This cover closes a robot's outer arm from above and swings with it at up to 720°/s. Measure x from the elbow axis toward the tool, and heights from the frame's sole.

The frame's outline has round ends, 60.5 mm radius about x = -35 and 48.5 about x = 250. Four posts with M4 threads, 51.5 high, stand at x = 40, y = ±55.5 and x = 207, y = ±47.5. A 60 mm square motor at x = 0 reaches 221, and its top 22 mm is a round encoder, 50 across; another at x = 151.5 reaches 170. At x = 250 a lifting shaft with a 39.5 mm collar passes out through the top.

On top it carries a connector plate, 104 x 70 with M4 screws on 92 x 56, and a lamp with an M16 thread. A hand must reach in under the plate. Greased cables brush the inside. Make 1,500 a year.

At 1,500 a year a mould pays, and PC-ABS gives a tough, light shell. Some greases crack it where it is under stress, as round the pressed inserts, so the cables must have a grease that is approved for PC-ABS. It is 3 mm thick and opens downward, so it comes out of two mould halves. The sides lean 2.5° at the skirt and 3.3° above.

The crown is highest over the elbow motor, 230 mm above the sole, and falls toward the tool, where the parts are lower. The skirt reaches 4 mm below the sole and hides the joint.

The four screws sit far below the crown. Tapering scoops in the sides lead a screwdriver straight down to them and need no slides in the mould. A neck at x = 250 lets the collar through with almost 2 mm to each side.

The connector plate lies on a pad that slopes 9.5° with the crown, over a hand opening of 78 x 58 mm. The holes for its threaded inserts are square to the pad, against the mould's pull, so they are drilled in a jig.

The model, in FreeCAD:

```python
"""Hood. x = 0 on the elbow axis; the frame's sole lies at z = 396."""

import math
import FreeCAD as App
import Part
from FreeCAD import Vector

UP = Vector(0, 0, 1)
CLEAR = {3: 3.4, 4: 4.5, 5: 5.5, 6: 6.6, 8: 9.0}


def corners(x, y, about=(0, 0)):
    return [(about[0] + i * x, about[1] + j * y) for i, j in ((1, 1), (-1, 1), (-1, -1), (1, -1))]


ARM2 = 250
HOOD_REAR, HOOD_FRONT, HOOD_SIDE_R = (-35, 65), (ARM2, 53), 1700  # centre and radius of each end
HOOD_LOW, HOOD_STEP_Z, HOOD_TOP, HOOD_WALL = 392, 453, 626, 3
SKIRT_DRAFT, HOOD_DRAFT, HOOD_INSET, HOOD_EDGE = 2.5, 3.3, 5.8, 13
HOOD_CROWN = [(-100, 540), (-86, 581), (-65, 608), (-27, 623), (11, HOOD_TOP), (54, 622), (109, 610), (152, 596), (193, 580), (223, 565), (255, 543), (281, 513), (297, 479), (307, 440)]
CROWN_R = 125  # across the hood
HOOD_SCREWS = [(x, i * y) for x, y in ((40, 55.5), (207, 47.5)) for i in (1, -1)]
SCOOP_R, SCOOP_DRAFT, SCOOP_EDGE = 8.5, 2, 12
HOOD_SINK, HOOD_SINK_D, HOOD_SINK_WALL, HOOD_BLEND = 3, 9, 2.5, 3
HOOD_POST_TOP = HOOD_STEP_Z - HOOD_SINK - HOOD_SINK_WALL
NECK_R, NECK_TOP, NECK_DRAFT = 24.6, 584, 2.5
LAMP_X, LAMP_Z, LAMP_BOSS_R, LAMP_THREAD = 179, 596, 15, 16
PAD_X, PAD_Z, PAD_SLOPE, PAD_L, PAD_W, PAD_OPENING = 105, 614, 9.5, 110, 74, (78, 58)
USER_SCREWS = corners(46, 28)
BROACH_HOLE = 6.4
PAD = App.Placement(Vector(PAD_X, 0, PAD_Z), App.Rotation(Vector(0, 1, 0), PAD_SLOPE))


def rod(d, low, high, at=((0, 0),)):
    return [Part.makeCylinder(d / 2, high - low, Vector(x, y, low)) for x, y in at]


def cone(d, z, low, high, draft, at=((0, 0),)):
    """A boss that is d across at height z and narrows upward by its draft."""
    slope = math.tan(math.radians(draft))
    cones = []
    for x, y in at:
        boss = Part.makeCone(d / 2 + (z - low) * slope, d / 2 + (z - high) * slope, high - low, Vector(x, y, low))
        # The seam faces outward, away from the hood's middle
        boss.rotate(Vector(x, y, low), UP, math.degrees(math.atan2(y, 0)))
        cones.append(boss)
    return cones


def rounded_rectangle(length, width, r, z):
    """A rectangle with round corners, centred on the pad."""
    spots = corners(length / 2 - r, width / 2 - r, (PAD_X, 0))
    arcs = [Part.makeCircle(r, Vector(x, y, z), UP, 90 * i, 90 * i + 90) for i, (x, y) in enumerate(spots)]
    edges = []
    for arc, following in zip(arcs, arcs[1:] + arcs[:1]):
        edges += [arc, Part.makeLine(arc.Vertexes[-1].Point, following.Vertexes[0].Point)]
    return Part.Wire(edges)


def hood_plan(inset, z):
    """Arm 2 seen from above: two round ends joined by long arcs."""
    (xa, ra), (xb, rb) = HOOD_REAR, HOOD_FRONT
    far_a, far_b, r = HOOD_SIDE_R - ra, HOOD_SIDE_R - rb, HOOD_SIDE_R - inset
    x = (far_a**2 - far_b**2 + xb**2 - xa**2) / (2 * (xb - xa))
    centre = Vector(x, -math.sqrt(far_a**2 - (x - xa) ** 2), z)
    a, b = [centre + (Vector(end, 0, z) - centre).normalize() * r for end in (xa, xb)]
    a2, b2 = Vector(a.x, -a.y, z), Vector(b.x, -b.y, z)
    arcs = [
        Part.Arc(b, Vector(x, centre.y + r, z), a),
        Part.Arc(a, Vector(xa - ra + inset, 0, z), a2),
        Part.Arc(a2, Vector(x, -centre.y - r, z), b2),
        Part.Arc(b2, Vector(xb + rb - inset, 0, z), b),
    ]
    return Part.Wire([arc.toShape() for arc in arcs])


def drafted_plan(inset, low, high, draft):
    """The plan raised from low to high, narrowing upward by its draft."""
    lean = (high - low) * math.tan(math.radians(draft))
    return Part.makeLoft([hood_plan(inset, low), hood_plan(inset + lean, high)], True, True)


def hood_profile(y, wall):
    """The hood seen from the side, cut at y: the crown falls away to both flanks."""
    crown, sink = Part.BSplineCurve(), wall + y * y / (2 * CROWN_R)
    crown.interpolate([Vector(x, 0, z) for x, z in HOOD_CROWN])
    edge = crown.toShape()
    # The spline has a knot at each of its points
    points = [Vector(x, y, z) + edge.tangentAt(u).cross(Vector(0, -1, 0)) * sink for (x, z), u in zip(HOOD_CROWN, crown.getKnots())]
    spline = Part.BSplineCurve()
    spline.interpolate(points)
    rest = Part.makePolygon([points[-1], Vector(points[-1].x, y, 400), Vector(-120, y, 400), points[0]])
    return Part.Wire([spline.toShape()] + rest.Edges)


def hood_body(wall):
    """The hood as a solid; with a wall, the room inside it."""
    start = HOOD_STEP_Z - 9

    length, width, r = PAD_L + 2 - 2 * wall, PAD_W + 3 - 2 * wall, 8 - wall
    lean = 60 * math.tan(math.radians(2))
    pad = Part.makeLoft([
        rounded_rectangle(length, width, r, PAD_Z - 40),
        rounded_rectangle(length - 2 * lean, width - 2 * lean, r - lean, PAD_Z + 20),
    ], True, True)
    pad = pad.cut(Part.makeBox(300, 200, 100, Vector(-150, -100, -wall)).transformed(PAD.toMatrix()))
    if not wall:
        top = max(pad.Faces, key=lambda f: f.CenterOfMass.z)
        pad = pad.makeFillet(1.5, top.Edges)

    skirt_top = HOOD_STEP_Z - wall
    skirt = drafted_plan(wall, HOOD_LOW, skirt_top, SKIRT_DRAFT)
    skirt = skirt.makeFillet(0.8 if wall else 2.5, [e for e in skirt.Edges if e.BoundBox.ZMin > skirt_top - 1])

    body = drafted_plan(HOOD_INSET - 0.5 + wall, start, HOOD_TOP + 9, HOOD_DRAFT)
    body = body.common(Part.makeLoft([hood_profile(y, wall) for y in (-66, -33, 0, 33, 66)], True, False, False, 8))
    body = body.makeFillet(HOOD_EDGE - wall, [e for e in body.Edges if e.BoundBox.ZMin > start + 1])

    # Four scoops lead down to the screws
    body = body.cut(cone(2 * (SCOOP_R + wall), HOOD_STEP_Z, start - 5, HOOD_TOP + 9, -SCOOP_DRAFT, HOOD_SCREWS))
    scoops = [f for f in body.Faces if isinstance(f.Surface, Part.Cone) and abs(abs(f.Surface.SemiAngle) - math.radians(SCOOP_DRAFT)) < 1e-4]
    lips = [e for f in scoops for e in f.Edges if e.BoundBox.ZMax > start + 1]
    body = body.makeFillet(SCOOP_EDGE - wall, lips)

    body = body.fuse(skirt)
    body = body.fuse(pad)
    body = body.fuse(cone(2 * (NECK_R - wall), NECK_TOP, 500, NECK_TOP + wall, NECK_DRAFT * (0.9 if wall else 1), [(ARM2, 0)]))
    body = body.fuse(cone(2 * (LAMP_BOSS_R - wall), LAMP_Z, LAMP_Z - 40, LAMP_Z - wall, 2, [(LAMP_X, 0)]))
    for x, r, top in () if wall else ((ARM2, NECK_R, NECK_TOP), (LAMP_X, LAMP_BOSS_R, LAMP_Z)):
        boss = next(f for f in body.Faces if isinstance(f.Surface, Part.Cone) and abs(f.BoundBox.Center.x - x) < 5 and r < f.BoundBox.YLength < 3 * r)
        body = body.makeFillet(HOOD_BLEND, [e for e in boss.Edges if e.BoundBox.ZMax < top - 1])

    # The screws' heads are sunk into the scoops' floors
    seat, rim = HOOD_STEP_Z - HOOD_SINK, HOOD_SINK_WALL if wall else 0
    return body.cut(cone(HOOD_SINK_D + 2 * rim, seat, seat - rim, HOOD_STEP_Z, -SCOOP_DRAFT, HOOD_SCREWS))


def hood_moulding():
    hood = hood_body(0).cut(hood_body(HOOD_WALL))
    hood = hood.cut(Part.Face(rounded_rectangle(*PAD_OPENING, 6, PAD_Z - 15)).extrude(Vector(0, 0, 30)))
    hood = hood.cut(rod(LAMP_THREAD + 0.3, LAMP_Z - HOOD_WALL, LAMP_Z, [(LAMP_X, 0)]))
    return hood.cut(rod(CLEAR[4], HOOD_POST_TOP, HOOD_STEP_Z, HOOD_SCREWS))


# Holes for the user plate, square to the pad
way = PAD.Rotation.multVec(Vector(0, 0, -1))
user_holes = [Part.makeCylinder(BROACH_HOLE / 2, HOOD_WALL, PAD.multVec(Vector(x, y, 0)), way) for x, y in USER_SCREWS]

result = hood_moulding().cut(user_holes)
Part.show(result)
```
